- A gear in a cast-iron housing turns on this pin. It lifts the table of a drill press.
- Datum: outer face of one housing wall. Walls from 0 to 13 mm and from 47 to 60 mm, with one 14 mm reamed bore through both.
- The gear between them has a 14 mm bore and a hub 32 mm long. It turns slowly, by hand, in grease.
- The pin must not work its way out, and its ends may not stand proud of the walls.
- Load across the pin, spread over the hub: about 3.3 kN when lifting, 13 kN if someone leans on the crank with the table jammed.
- Quantity: 1,500 a year.

The pin has to hold fast in the housing yet let the gear turn, all in one 14 mm bore. I give it two diameters. The first 10 mm is 14.03 mm and presses into one wall. After a 2 mm taper, the other 48 mm is 13.96 mm, so it slides through gear and far wall by hand and leaves the gear 0.04 mm of play. Only the last 11 mm needs a press.

At the jammed load, with each wall bearing at half its thickness, the bending moment in the middle is 13,000 / 2 x (23.5 - 8) = 100,750 N·mm. Over a section modulus of 267 mm³ that is 377 MPa. Normalised C45 yields at about 340 MPa and could stay bent. So I take C45 bar bought quenched and tempered, which yields above 430 MPa and needs no further hardening.

It is turned from bar and ground on both diameters and on the taper between them. Small chamfers ease its ends, and its 60 mm length ends flush with the walls. The taper, from 14.03 down to 13.96 mm, leads the pressed part into its wall. Without it, that part would start with a sharp step 0.035 mm high, which can shave the bore on its way in.

CAD program (OpenSCAD, mm):

```openscad
// Gear pin.

$fn = 96;

PLAY = 0.04;
TIGHT = 0.03;
GEAR_PIN_D = 14;
GEARBOX_W = 60;
LEAD = 2; // taper that leads the pressed part into its bore
PRESSED_H = 12; // pressed part, with its lead
CHAMFER = 0.5;

module gear_pin() {
    tight_r = (GEAR_PIN_D + TIGHT) / 2;
    loose_r = (GEAR_PIN_D - PLAY) / 2;

    // both ends are chamfered
    rotate_extrude()
        polygon([
            [0, 0],
            [tight_r - CHAMFER, 0],
            [tight_r, CHAMFER],
            [tight_r, PRESSED_H - LEAD],
            [loose_r, PRESSED_H],
            [loose_r, GEARBOX_W - CHAMFER],
            [loose_r - CHAMFER, GEARBOX_W],
            [0, GEARBOX_W]
        ]);
}

gear_pin();
```
